In a circuit breaker's drive, a crank pin pushes a spring cup straight up through this link. It also lets the fitter set the cup's height.

- Datum: the crank pin's axis, with the pin at either end of its stroke. The pin is 11.95 mm across and sits between two crank plates 11 mm apart.
- The pin swings on a 30 mm arm, 11.5° to each side of level, while the cup runs in a straight guide.
- The crank's hub, 25 mm across, turns 29.4 mm to the side.
- The cup's floor is 10 mm thick, tapped M12, with its underside 26 mm above the datum; a thin M12 nut locks it from below. Allow a few millimetres of adjustment.
- Push: 1,900 N, 10,000 strokes.
- Inside a box that may see condensation.
- 6,000 a year.

An arc has to drive a straight line. On a 30 mm arm at ±11.5° the pin wanders 30 x (1 - cos 11.5°) = 0.6 mm sideways. The eye is therefore a slot, 12 mm high and 13.6 mm long, which gives 0.8 mm each way. A round hole would press the cup against its guide.

The piece is turned from C45 bar, 23 mm across at the eye and rounded below; that clears the crank's hub by 5.4 mm. Two milled flats leave a tongue 9.95 mm thick between the plates. The round pin bears on the slot's flat top along a line, where the elastic peak would be about 1,080 MPa. The steel therefore yields there until it has bedded in. Even at no more than C45's yield point of 305 MPa, a strip 1,900 / (9.95 x 305) = 0.63 mm wide carries the push, and the pin has then sunk only 0.63² / (8 x 6) = 0.008 mm, which the cup's height doesn't notice.

The M12 shank ends 38 mm above the pin. Below the lock nut about 5 mm of thread stays free for adjustment. The 9.4 mm relief at its root is the weakest section, at 27 MPa. Zinc plating guards against condensation.

The part in FreeCAD (millimetres):

```python
"""Cup eye."""

import math
import FreeCAD as App
import Part
from FreeCAD import Vector

RUN = 0.05
EYE_SHANK, EYE_RELIEF = 38, (9.4, 3)
EYE_SLOT = 1.6
PIN_D = 12
EYE_R = 11.5
TIE_T = 10


def two_flats(flats, z, depth, play=RUN):
    """What the mill takes off a shaft to leave two flats, from z down."""
    y = (flats - play) / 2
    return [Part.makeBox(40, 10, depth, Vector(-20, start, z - depth)) for start in (y, -y - 10)]


def cup_eye_blank():
    neck, wide = EYE_RELIEF
    round_r = EYE_R - 1.5
    chamfer = 1.2
    middle = round_r * math.sqrt(0.5)

    arc_start = Vector(0, EYE_R - round_r, -EYE_R)
    arc_middle = Vector(0, EYE_R - round_r + middle, -EYE_R + round_r - middle)
    arc_end = Vector(0, EYE_R, -EYE_R + round_r)
    points = [
        arc_end,
        Vector(0, EYE_R, EYE_R),
        Vector(0, neck / 2, EYE_R),
        Vector(0, neck / 2, EYE_R + wide),
        Vector(0, 12 / 2, EYE_R + wide),
        Vector(0, 12 / 2, EYE_SHANK - chamfer),
        Vector(0, 12 / 2 - chamfer, EYE_SHANK),
        Vector(0, 0, EYE_SHANK),
        Vector(0, 0, -EYE_R),
        arc_start,
    ]
    edges = [Part.Arc(arc_start, arc_middle, arc_end).toShape()]
    edges += [Part.LineSegment(a, b).toShape() for a, b in zip(points, points[1:])]
    profile = Part.Face(Part.Wire(edges))
    return profile.revolve(Vector(0, 0, 0), Vector(0, 0, 1), 360)


def pin_slot():
    x, r = EYE_SLOT / 2, PIN_D / 2
    y = -TIE_T
    wire = Part.Wire([
        Part.LineSegment(Vector(-x, y, -r), Vector(x, y, -r)).toShape(),
        Part.Arc(Vector(x, y, -r), Vector(x + r, y, 0), Vector(x, y, r)).toShape(),  # the slot's round end
        Part.LineSegment(Vector(x, y, r), Vector(-x, y, r)).toShape(),
        Part.Arc(Vector(-x, y, r), Vector(-x - r, y, 0), Vector(-x, y, -r)).toShape(),
    ])
    return Part.Face(wire).extrude(Vector(0, 2 * TIE_T, 0))


def make_cup_eye():
    eye = cup_eye_blank()
    for side in two_flats(TIE_T, EYE_R, 2 * EYE_R):
        eye = eye.cut(side)
    return eye.cut(pin_slot())


result = make_cup_eye()
Part.show(result)
```
